Design the body of a vacuum nozzle round a screwdriver bit, for 300 machines a year. Heights are from the lower face of the arm that holds it.

The arm's split clamp is 15 high with a 16 mm bore. Its upright stands 19 mm behind the axis, above the clamp.

A steel tube, 5.96 outside, slides vertically in the body by 13 mm and must leak little. It carries a collar 9.4 across and 4 high, which rests 10 up. On the collar stands a spring 8.5 across, 20.2 long when fitted, then a washer 9 across and 0.8 thick. A threaded gland, M12 x 1 and 7 long under its head, closes the top and holds the washer down. The spring pushes with up to 7.4 N.

The air line is a 4 mm tube on an M5 elbow that needs 7 mm of height.

The stack sets the height: 10 + 4 + 20.2 + 0.8 + 7 = 42 mm. All of it is round and on one axis, so the body is turned from 6061-T6 bar and anodised, with fits and threads masked.

The tube runs in a 6 mm bore 14 long, from 4 below the arm up to the collar's seat. With 0.04 mm of play, that length both guides the tube and throttles the leak. Above it an 11 mm bore clears collar and spring, then the M12 x 1 thread runs 9 deep.

Outside, a spigot 15.97 across fits the clamp, and a shoulder to 22 mm sits on its top, which fixes the height. The M5 port enters at 24, above the clamp, from a small milled flat. Its elbow ends 17 mm behind the axis, 2 short of the upright.

The model, in CadQuery:

```python
"""Vacuum body."""

import cadquery as cq

NOZZLE_FOOT = (44, 15)
VACUUM_D, VACUUM_SPIGOT, VACUUM_L, VACUUM_BORE, VACUUM_FLOOR, VACUUM_PORT = 22, 16, 42, 11, 10, 24
GLAND_THREAD = 12
GLAND_L = 7
GLAND_TAPPED = GLAND_L + 2
TIP_D = 6


r, spigot, guide, bore, shoulder = VACUUM_D / 2, VACUUM_SPIGOT / 2 - 0.015, TIP_D / 2, VACUUM_BORE / 2, NOZZLE_FOOT[1]

body = (
    cq.Workplane("XZ")
    .polyline([
        (guide, -4), (spigot - 3, -4), (spigot, -1), (spigot, shoulder), (r, shoulder),
        (r, VACUUM_L - 1), (r - 1, VACUUM_L), (GLAND_THREAD / 2, VACUUM_L),
        (GLAND_THREAD / 2, VACUUM_L - GLAND_TAPPED), (bore, VACUUM_L - GLAND_TAPPED),
        (bore, VACUUM_FLOOR), (guide, VACUUM_FLOOR),
    ])
    .close()
    .revolve(360, (0, 0), (0, 1))
)

flat = cq.Workplane("XZ", origin=(0, r, VACUUM_PORT)).rect(VACUUM_D, 10).extrude(1)
port = cq.Workplane("XZ", origin=(0, r, VACUUM_PORT)).circle(5 / 2).extrude(r)

result = body.cut(flat).cut(port)
```
